A garden machine's motor drives its cutter by a toothed belt, and we need the pulley on the motor shaft. The motor turns at 17,000 a minute and the pulley passes on 0.51 N m.

Distances run from the motor's mounting face. The shaft is 10 mm in diameter and ends at 35 mm; from 21 mm outward it has a flat, 4 mm from its centre. The belt is a 3 mm round-tooth type, 15 mm wide, and runs from 11 to 26 mm. The driven pulley has 102 teeth and should turn at about 3,000. It has a flange on the motor side of the belt only, so this pulley must stop the belt on the other side.

There is room from 8 to 37 mm, and 18 mm round the axis. The pulley must come off for a new belt. 60,000 a year.

The speeds ask for 17,000 / 3,000 = 5.67, so 102 teeth need 18 here. That makes a pulley only 16.4 mm over the teeth. With grooves 1.25 mm deep, 1.95 mm of metal is left over the 10 mm bore, so I choose steel over plastic.

Sintering suits the shape: the teeth and the plain hub are both drawn along the axis, and the toothed outline comes from the press without cutting.

The toothed part is 16 mm long, half a millimetre past the belt at each side. Beyond it stands a 24 mm hub, which does two jobs. Its face stops the belt from running off outward, and its 7 mm wall gives length for an M4 set screw that bears on the shaft's flat. The screw hole is drilled after sintering. Slackening the screw frees the pulley.

The model, in FreeCAD:

```python
"""Small pulley. z runs outward along the motor shaft, and the motor's mounting face is at z = 176."""

from math import cos, degrees, pi, radians, sin

import FreeCAD as App
import Part
from FreeCAD import Vector

PITCH = 3
SMALL_TEETH = 18
BELT_W = 15
BELT_X = 187
BELT_LAND = 0.38
SET_SCREW_X = 206.3
SMALL_X = (BELT_X - 0.5, BELT_X + BELT_W + 0.5, SET_SCREW_X + 3.8)
HUB_D = 24
MOTOR_SHAFT = 10


def polar(r, angle):
    return r * cos(radians(angle)), r * sin(radians(angle))


def toothed(teeth):
    """The outline of an HTD 3M pulley, with a groove on y."""
    r = teeth * PITCH / 2 / pi - BELT_LAND
    return [polar(r - deep, 90 + 360 * k / teeth + degrees(along / r)) for k in range(teeth) for along, deep in ((-1.1, 0), (-0.6, 1.25), (0.6, 1.25), (1.1, 0))]


hub = Part.makeCylinder(HUB_D / 2, SMALL_X[2] - SMALL_X[1], Vector(0, 0, SMALL_X[1]))
bore = Part.makeCylinder((MOTOR_SHAFT + 0.02) / 2, SMALL_X[2] - SMALL_X[0], Vector(0, 0, SMALL_X[0]))
set_screw = Part.makeCylinder(4 / 2, HUB_D, Vector(0, 0, SET_SCREW_X), Vector(1, 0, 0))

points = [Vector(x, y, SMALL_X[0]) for x, y in toothed(SMALL_TEETH)]
outline = Part.makePolygon(points + points[:1])
pulley = Part.Face(outline).extrude(Vector(0, 0, SMALL_X[1] - SMALL_X[0]))
pulley = pulley.fuse(hub).cut(bore).cut(set_screw).removeSplitter()

result = pulley
Part.show(result)
```
